- Closes the open end of a small wiring duct. It must open by hand at 5 to 20 N, swing at least 90° and stay attached in service.
- Datum: the hinge axis, with "down" toward the free edge and "in" toward the wires.
- Hinge: two pivots, 2.8 mm tapering to 2.7, one at each side of a 25 mm station. Each is free for 3.2 mm from the side, then carried by a lug 2.1 mm wide.
- The duct's floor spans 39 to 45 mm down, its end 0.35 mm out from the axis. In that end is a groove 40.8 to 42.5 mm down, reaching 2.3 mm in. So it is at the station's sides; draft thickens the floor toward mid-width, where its top is 38.87 mm down, its end 0.48 mm out, and the groove 40.93 to 42.37 mm down and 2.17 mm in.
- At mid-width a notch in the floor's lower edge, 8 mm wide and 1.3 high, lets a fingernail or screwdriver in behind the lid.
- On the floor stands a ridge 6 mm wide, crest 37.8 mm down and 5.3 mm in, with a gentle ramp outward and a 55° face inward.
- A panel lies 2.5 mm above the axis; a valve begins 46.5 mm down.
- Neighbouring covers must not touch. UL 94 V-0, 50,000 a year.

Hinge, lid and latch can be one moulding if the plastic bends well, so I use V0 polycarbonate. The lid is a 2 mm plate, 24.7 mm wide, which leaves 0.3 mm between neighbours. That is too little: the eyes end 0.2 mm short of the lugs, so two lids can shift 0.4 mm toward each other and touch. The inset at each side must grow from 0.15 to 0.3 mm; the lid is then 24.4 mm wide and at least 0.6 - 0.4 = 0.2 mm stays open.

Each hinge eye is a C of 2.5 mm outer radius with a 3.0 mm bore. Its 2.4 mm mouth springs over the pivot by about 0.3 mm. Notches beside the eyes clear the lugs through a 135° swing.

The catch is 6 mm wide and 1.1 mm thick, with its bead 6.2 mm from the plate. It rides about 0.5 mm over the ridge: 1.5 × 1.1 × 0.5/6.2² is a strain of 2.1%. Its slanted face matches the ridge's 55° and is preloaded by 0.14 mm, which draws the lid shut. The roots are rounded.

The ridge also pushes the lid up toward the hinge. A 1.2 mm tongue in the floor's groove takes that force, so play at the pivots cannot free the catch. The opening force remains to be tested.

CAD program (build123d, mm):

```python
"""Cover, drawn shut: x across the station from one side, y in toward the wires, z up. The hinge axis lies at y = -35.5, z = 55.5."""

from math import cos, radians, sin, tan
from build123d import *

W = 25
H = 58
MID = W / 2
STEP_Z = 10.5
DUCT_L = 38
FLOOR_Z = 16.5
PLAY = 0.2
DRAFT = 0.6
INSET = 0.15  # the cover stands back from both sides of its station; must grow to 0.3, as side play lets neighbours touch
COVER_T, COVER_OPEN = 2, 135
COVER_Y = COVER_T - DUCT_L  # inner face
PIVOT_D = 2.8
EYE_R = 2.5
EYE_W = 3
EYE_MOUTH = 2.4
EYE_TURN = 15
LUG_W = 2.1
PIVOT = (EYE_R - DUCT_L, H - EYE_R)
EYE_BORE = PIVOT_D + PLAY
CATCH_W = 6
CATCH_L = 7
CATCH_T = 1.1
CATCH_Z = 18.2
CATCH_ANGLE = 55
BEAD_Y = -29.8
BEAD_Z = 17
TONGUE_L, TONGUE_Z = 2.2, (13.35, 14.55)
MIDDLE = Plane.YZ.offset(MID)


def outline(corners, r=1):
    """A polygon with round corners; a third number is that corner's own radius."""
    with BuildSketch() as s:
        Polygon(*[c[:2] for c in corners], align=None)
        for u, v, radius in ((*c, r)[:3] for c in corners):
            if radius:
                fillet(s.vertices().sort_by_distance((u, v, 0))[0], radius)
    return s.sketch


def disc(at, d):
    return Pos(at) * Face(Wire.make_circle(d / 2))


def core(plane, sketch, depth, angle, r=0):
    """A sketch sunk from a plane with draft, and with radius r at its floor."""
    with BuildPart() as p:
        extrude(sketch, amount=depth, dir=(0, 0, 1))
        if angle:
            draft(p.faces().sort_by(Axis.Z)[1:-1], Plane.XY, angle)
        if r:
            fillet(p.faces().sort_by(Axis.Z)[-1].edges(), r)
    return plane * p.part


def across(width, centre=MID):
    """From and to of a centred width."""
    return centre - width / 2, centre + width / 2


def catch_slope(z):
    """The y of the bead's holding face at that height."""
    return BEAD_Y - (z - BEAD_Z) / tan(radians(CATCH_ANGLE))


def cover_seat():
    """The bore of one eye, and the notch round the lug beside it, as long as the cover's swing."""
    with BuildSketch() as notch, Locations(PIVOT):
        Circle(EYE_BORE / 2)
        Polygon((0, 0), (4, 0), (4, 4), (4 * cos(radians(COVER_OPEN)), 4 * sin(radians(COVER_OPEN))), align=None)
    return core(Plane.YZ, disc(PIVOT, EYE_BORE), EYE_W, 0), core(Plane.YZ.offset(EYE_W), notch.sketch, LUG_W + 2 * PLAY, 0)


(y, z), edge, root, tip = PIVOT, STEP_Z - 0.3, COVER_Y - COVER_T / 2, COVER_Y + CATCH_L
(low, high), nose = TONGUE_Z, COVER_Y + TONGUE_L
with BuildPart() as p:
    with BuildSketch(MIDDLE):
        add(outline([(-DUCT_L, edge + 0.05, 0.4), (COVER_Y, edge), (COVER_Y, z - EYE_R), (y, z - EYE_R), (y, H), (-DUCT_L, H, EYE_R - 0.05)], 0))
    extrude(amount=MID - INSET, both=True)
    # C-shaped eyes that spring over the pivots
    with BuildSketch(Plane.YZ.offset(INSET)) as eye:
        with Locations(Location(PIVOT, -EYE_TURN)):
            Circle(EYE_R)
            Circle(EYE_BORE / 2, mode=Mode.SUBTRACT)
            Rectangle(EYE_R, EYE_MOUTH, align=(Align.MIN, Align.CENTER), mode=Mode.SUBTRACT)
        fillet(eye.vertices().filter_by(lambda v: v.X > y + EYE_BORE / 2), 0.3)
    add(extrude(amount=EYE_W - INSET).mirror(MIDDLE))
    sides = p.faces().sort_by(Axis.X)
    draft([sides[0], sides[-1]], Plane.XZ.offset(-y - EYE_R), DRAFT)
    for hollow in cover_seat():
        add([hollow, hollow.mirror(MIDDLE)], mode=Mode.SUBTRACT)
    # catch and tongue, drafted from the middle; the catch has round roots
    catch = outline([(root, CATCH_Z), (catch_slope(CATCH_Z), CATCH_Z, 0.3), (BEAD_Y, BEAD_Z, 0.2), (tip, CATCH_Z), (tip, CATCH_Z + CATCH_T, 0.6),
                     (root, CATCH_Z + CATCH_T + 0.05)], 0)
    tongue = outline([(root, low), (nose, low, 0.4), (nose, high - 0.4, 0.2), (nose - 0.7, high), (root, high)], 0)
    for section in catch, tongue:
        half = core(MIDDLE, section, CATCH_W / 2, 0.5)
        add([half, half.mirror(MIDDLE)])
    roots = p.edges().filter_by_position(Axis.Y, *across(0.1, COVER_Y)).filter_by_position(Axis.Z, FLOOR_Z, CATCH_Z + 2)
    fillet(roots.filter_by_position(Axis.X, *across(CATCH_W - 1)), 0.3)

result = p.part
```
